- Job: one of four parallel floor beams under a robot cell. The beams carry the frame, the arm and the pallets.
- Datum: the front end of the frame. With an 8 mm cap welded to each end, the beam is 2,000 long.
- Height: underside 60 and top 160 above the floor.
- Below: M16 levelling feet on the centre line at 42, 1,312 and 1,958. A 12 mm pad is welded under each, and its thread continues into the beam.
- On top, on the centre line: pallet pins with 12 mm press-fit shanks at 215 and 1,025 (outer beams), and a switch with M4 screws at 1,204 and 1,222 (inner beams).
- Sides: cross beams are welded on at 1,262 to 1,362 and 1,900 to 2,000.
- Load: up to 12 kN at a foot, or between the two rear feet.
- Coolant mist. 100 a year.

The two heights leave exactly 100 mm, so a stock square tube of S235, 100 x 100 x 6, fits without any folding. It is sawn to 1,984, which leaves room for the two caps.

The worst bending is 12 kN in the middle of the 646 mm between the rear feet: 12 x 0.646 / 4 = 1.9 kN m. Over a section modulus of about 65,000 mm³ that is 30 MPa, so the welds and threads matter more than the section.

The 6 mm wall is short for an M16 thread. The foot's hole is therefore drilled and tapped through pad and wall together after welding, which gives 18 mm. The pin holes are reamed, because they place the pallets.

All four beams get the same holes. Some stay unused, but no beam can end up in the wrong place. Powder coating keeps the coolant off the outside only. Left open, the unused holes in the top, two M4 in an outer beam and two of 12 mm in an inner one, would let mist in to rust the bare inside. They are therefore closed after coating, all in sealant: the M4 ones with M4 x 6 set screws, flush in the 6 mm wall, and the others with 12 mm plastic plugs. A plug's head may be up to 16 wide and 2 high, because the pallet's runner, which lies on the beam, has a 20 mm hole over it.

The model, in build123d:

```python
"""Base beam. y = 0 is the tube's sawn front end, 8 behind the front end of the frame; z = 0 is its underside, 60 above the floor."""

import math
from collections import namedtuple
from build123d import *

Flat = namedtuple("Flat", "side level within", defaults=(None,))
Seat = namedtuple("Seat", "side top floor d at fit lead", defaults=((0, 0), True, True))
Holes = namedtuple("Holes", "side top at d depth kind head sink", defaults=("drill", 0, 0))
Pocket = namedtuple("Pocket", "side top floor corners")
PITCH = {3: 0.5, 4: 0.7, 5: 0.8, 6: 1, 8: 1.25, 10: 1.5, 12: 1.75, 14: 1, 16: 2, 20: 2.5, 22: 1.5, 32: 1.5}  # M14, M22 and M32 are fine threads
PORT_PITCH = 1
LEAD = 0.8
Bar = namedtuple("Bar", "axis length w h wall holes angle", defaults=(0, (), False))


def oblong(x, y, r=0):
    return [(x[0], y[0], r), (x[1], y[0], r), (x[1], y[1], r), (x[0], y[1], r)]


CELL = 2000
BEAM = 100
CAP_T = 8
FEET_Y = (42, 1312, CELL - 42)
PALLET_Y = (7, 1190)
INDEX_PINS_Y = (215, 1025)
BAY_SENSOR_Y = PALLET_Y[1] + 2
BAY_SENSOR_BOLTS = (12, 30)
# After coating, the top holes that a beam doesn't use are closed in sealant: M4 x 6 set screws, 12 mm plastic plugs
BASE_BEAM = Bar("Y", CELL - 2 * CAP_T, BEAM, BEAM, 6, [Holes("-Z", 0, [(BEAM / 2, y - CAP_T) for y in FEET_Y], 16, 6, "tap"),
                                                       Holes("+Z", BEAM, [(BEAM / 2, BAY_SENSOR_Y + y - CAP_T) for y in BAY_SENSOR_BOLTS], 4, 6, "tap"),
                                                       Holes("+Z", BEAM, [(BEAM / 2, y - CAP_T) for y in INDEX_PINS_Y], 12, 6, "ream")])


def point(axis, u, v, w):
    """(u, v) across an axis and w along it: (y, z) across X, (x, z) across Y, (x, y) across Z."""
    return Vector({"X": (w, u, v), "Y": (u, w, v), "Z": (u, v, w)}[axis[-1]])


def way(side):
    return point(side, 0, 0, -1 if side[0] == "-" else 1)


def plane(axis, w):
    return {"X": Plane.YZ.offset(w), "Y": Plane.XZ.offset(-w), "Z": Plane.XY.offset(w)}[axis[-1]]


def outline(corners):
    """A face through (u, v) or (u, v, corner radius)."""
    spots, runs = [Vector(c[0], c[1]) for c in corners], []
    for k, c in enumerate(corners):
        p, a, b = spots[k], (spots[k - 1] - spots[k]).normalized(), (spots[(k + 1) % len(spots)] - spots[k]).normalized()
        half, r = math.radians(a.get_angle(b)) / 2, c[2] if len(c) > 2 else 0
        runs.append([p + a * (r / math.tan(half)), p + (a + b).normalized() * (r / math.sin(half) - r), p + b * (r / math.tan(half))] if r else [p])
    edges = []
    for run, after in zip(runs, runs[1:] + runs[:1]):
        edges += [Edge.make_three_point_arc(*run)] if len(run) > 1 else []
        edges += [Edge.make_line(run[-1], after[0])] if (run[-1] - after[0]).length > 1e-6 else []
    return Face(Wire(edges))


def prism(axis, span, shape, mode=Mode.ADD):
    """An outline or a face, extruded from one place along an axis to another."""
    face = outline(shape) if isinstance(shape, list) else shape
    return extrude(plane(axis, span[0]) * face, amount=span[1] - span[0], dir=way(axis[-1]), mode=mode)


def spun(axis, profile, at=(0, 0)):
    """A solid of revolution from (diameter, place along the axis) or (diameter, place, corner radius)."""
    along, across = way(axis[-1]), point(axis, 1, 0, 0)
    face = Plane(point(axis, *at, 0), x_dir=across, z_dir=across.cross(along)) * outline([(p[0] / 2, *p[1:]) for p in profile])
    return Solid.revolve(face, 360, Axis(point(axis, *at, 0), along))


def pitch_of(holes):
    return PORT_PITCH if holes.kind == "port" else PITCH.get(holes.d, 0)


def cutters(cut):
    """The room that a machined feature takes out."""
    if isinstance(cut, Flat):
        return []
    down = 1 if cut.side[0] == "-" else -1
    if isinstance(cut, Pocket):
        return [Solid.extrude(plane(cut.side, cut.top) * outline(cut.corners), way(cut.side[-1]) * (cut.floor - cut.top))]
    if isinstance(cut, Seat):
        mouth = [(cut.d + 2 * LEAD, cut.top), (cut.d, cut.top + down * LEAD)] if cut.fit and cut.lead else [(cut.d, cut.top)]
        return [spun(cut.side, [(0, cut.top), *mouth, (cut.d, cut.floor), (0, cut.floor)], cut.at)]
    steps = [(cut.head, cut.sink)] * bool(cut.head) + [(cut.d, cut.depth)]
    if cut.kind in ("tap", "port"):
        steps.append((cut.d - pitch_of(cut), cut.sink if cut.kind == "port" else cut.depth + 2.5 * PITCH[cut.d]))
    profile = [(0, cut.top)]
    for d, depth in steps:
        profile += [(d, profile[-1][1]), (d, cut.top + down * depth)]
    return [spun(cut.side, [*profile, (0, profile[-1][1])], at) for at in cut.at]


def machine(cuts):
    """Seats, pockets and holes, cut from the part that is being built."""
    for cut in cuts:
        if tools := cutters(cut):
            add(tools, mode=Mode.SUBTRACT)


def remembered(make):
    """cache, for sizes that hold lists."""
    shapes = {}
    return lambda sizes: shapes.get(repr(sizes)) or shapes.setdefault(repr(sizes), make(sizes))


@remembered
def make_bar(bar):
    flip = (lambda corners: [(v, u) for u, v in corners]) if bar.axis == "Y" else list
    t = bar.wall
    with BuildPart() as part:
        if bar.angle:
            prism(bar.axis, (0, bar.length), flip([(0, 0), (bar.w, 0), (bar.w, t), (t, t), (t, bar.h), (0, bar.h)]))
        else:
            u, v = flip([(bar.w, bar.h)])[0]
            prism(bar.axis, (0, bar.length), oblong((0, u), (0, v), 1.5 * t))
            if t:
                prism(bar.axis, (0, bar.length), oblong((t, u - t), (t, v - t), 0.5 * t), Mode.SUBTRACT)
        machine(bar.holes)
    return part.part


result = make_bar(BASE_BEAM)
```
